Needed: the screwed head of a lift cylinder, which guides and seals the rod and stops the piston at full stroke. Depths are from the top face of the cylinder's socket.

The socket is 62 mm outside, threaded M52 × 1.5 for 17 mm, then bored 46 mm from 23.5 to 38 mm deep. Below that comes the barrel, bore 40 mm, its mouth flared to 43 mm. An air bleed opens in the socket wall at 35 mm. The rod is 35 mm, hardened and ground, and moves at 55 mm/s. The piston's upper face has to stop 71.5 mm deep.

Pressure reaches 205 bar, also with the piston against the stop. Warehouse dust settles on the rod. The operator's mechanic must be able to change the seals. Quantity: 600 a year.

At the stop the thread holds 205 bar over the 46 mm bore, which is 34 kN. The 13.3 mm of full thread sees about 31 MPa in shear, low enough for cast iron. Continuous-cast bar is dense, turns cleanly and is kind to the rod if they ever touch.

From the top down:
- a 9 mm flange of 62 mm, flush with the socket, with two pin-spanner holes for removal
- a wiper seat against dust, then a 7 mm groove for a U-cup
- below the seal, in oil, a 10 mm groove for PTFE guide tape; the iron bore is 35.4 mm, so the tape does the guiding
- an O-ring groove at 30 mm depth, above the bleed, so trapped air can leave
- a 39.4 mm nose that reaches down the barrel to 71.5 mm and meets the piston

The model, in build123d:

```python
"""Cylinder gland."""

import math
from build123d import *

FORK_LOW = 85
FORK_HIGH = 2500
STROKE = (FORK_HIGH - FORK_LOW) / 2  # the chains double it
ROD_D = 35
RAM_SEAT = 150
BASE_HEIGHT = 55
BASE_PILOT = 4
PISTON_LENGTH = 40
BARREL_Z, BARREL_TOP, SLEEVE_SOCKET, SLEEVE_LENGTH, SLEEVE_D = RAM_SEAT + BASE_HEIGHT, 1490, 10, 48, 62
GLAND_THREAD = 52
GLAND_FLANGE = 9
PISTON_Z = BARREL_Z + BASE_PILOT
ROD_Z = PISTON_Z + PISTON_LENGTH
GLAND_Z = BARREL_TOP - SLEEVE_SOCKET + SLEEVE_LENGTH  # underside of its flange
TAPE = 1.55
GLAND_TAPE = (-26, -16)
Z = Vector(0, 0, 1)
CUT = Mode.SUBTRACT


def sin(a):
    return math.sin(math.radians(a))


def cos(a):
    return math.cos(math.radians(a))


def tan(a):
    return math.tan(math.radians(a))


def rounded(points, closed=True):
    """Lines and corner arcs through points (u, v) or (u, v, corner radius)."""
    spots, corners = [Vector(p[0], p[1]) for p in points], []
    for k, (p, here) in enumerate(zip(points, spots)):
        if len(p) < 3 or not p[2]:
            corners.append((here, None, here))
            continue
        back, on = (spots[k - 1] - here).normalized(), (spots[(k + 1) % len(spots)] - here).normalized()
        half = back.get_angle(on) / 2
        reach = p[2] / tan(half)
        corners.append((here + back * reach, here + (back + on).normalized() * (p[2] / sin(half) - p[2]), here + on * reach))
    edges = []
    for k, (start, middle, end) in enumerate(corners):
        if middle is not None:
            edges.append(Edge.make_three_point_arc(start, middle, end))
        ahead = corners[(k + 1) % len(corners)][0]
        if (closed or k < len(corners) - 1) and (ahead - end).length > 1e-6:
            edges.append(Edge.make_line(end, ahead))
    return Wire(edges)


def outline(points):
    return Face(rounded(points))


def spin(profile, mode=Mode.ADD, at=Plane.XY):
    """Revolves a profile (radius, height) about the z axis of at."""
    revolve(at * (Plane.XZ * outline(profile)), Axis(at.origin, at.z_dir), mode=mode)


def circle_of(count, d, start=0, z=0):
    return [(d / 2 * cos(start + k * 360 / count), d / 2 * sin(start + k * 360 / count), z) for k in range(count)]


SPANNER_D = 4.2
SPANNER_DEPTH = 4.5
GLAND_PINS = 53
GLAND_NOSE = ROD_Z + STROKE - GLAND_Z  # the piston meets it at full stroke
ROD_SEAL, WIPER, O_RING_Z = (-13, -6), (GLAND_FLANGE - 4, GLAND_FLANGE), -30
GLAND_BORE, GLAND_GROOVE = ROD_D / 2 + 0.2, ROD_D / 2 + TAPE + 0.03
GLAND_PROFILE = [(GLAND_BORE, GLAND_NOSE), (19, GLAND_NOSE), (19.7, GLAND_NOSE + 1), (19.7, -37), (22.3, -37), (22.95, -36), (22.95, O_RING_Z - 1.6), (21, O_RING_Z - 1.6), (21, O_RING_Z + 1.6), (22.95, O_RING_Z + 1.6),
                 (22.95, -18), (24.8, -18), (GLAND_THREAD / 2, -16.8), (GLAND_THREAD / 2, -3.5), (24.8, -3.5), (24.8, 0), (SLEEVE_D / 2, 0), (SLEEVE_D / 2, GLAND_FLANGE - 1), (SLEEVE_D / 2 - 1, GLAND_FLANGE),
                 (21.5, WIPER[1]), (21.5, WIPER[0]), (GLAND_BORE, WIPER[0]), (GLAND_BORE, ROD_SEAL[1]), (21.5, ROD_SEAL[1]), (21.5, ROD_SEAL[0]), (GLAND_BORE, ROD_SEAL[0]),
                 (GLAND_BORE, GLAND_TAPE[1]), (GLAND_GROOVE, GLAND_TAPE[1]), (GLAND_GROOVE, GLAND_TAPE[0]), (GLAND_BORE, GLAND_TAPE[0])]


def spanner_holes(spots, way):
    for spot in spots:
        spin([(0, 0), (SPANNER_D / 2, 0), (SPANNER_D / 2, SPANNER_DEPTH), (0, SPANNER_DEPTH + SPANNER_D / 2 / tan(59))], CUT, Plane(spot, z_dir=way))


with BuildPart() as gland:
    spin(GLAND_PROFILE)
    spanner_holes(circle_of(2, GLAND_PINS, z=GLAND_FLANGE), -Z)

result = gland.part
```
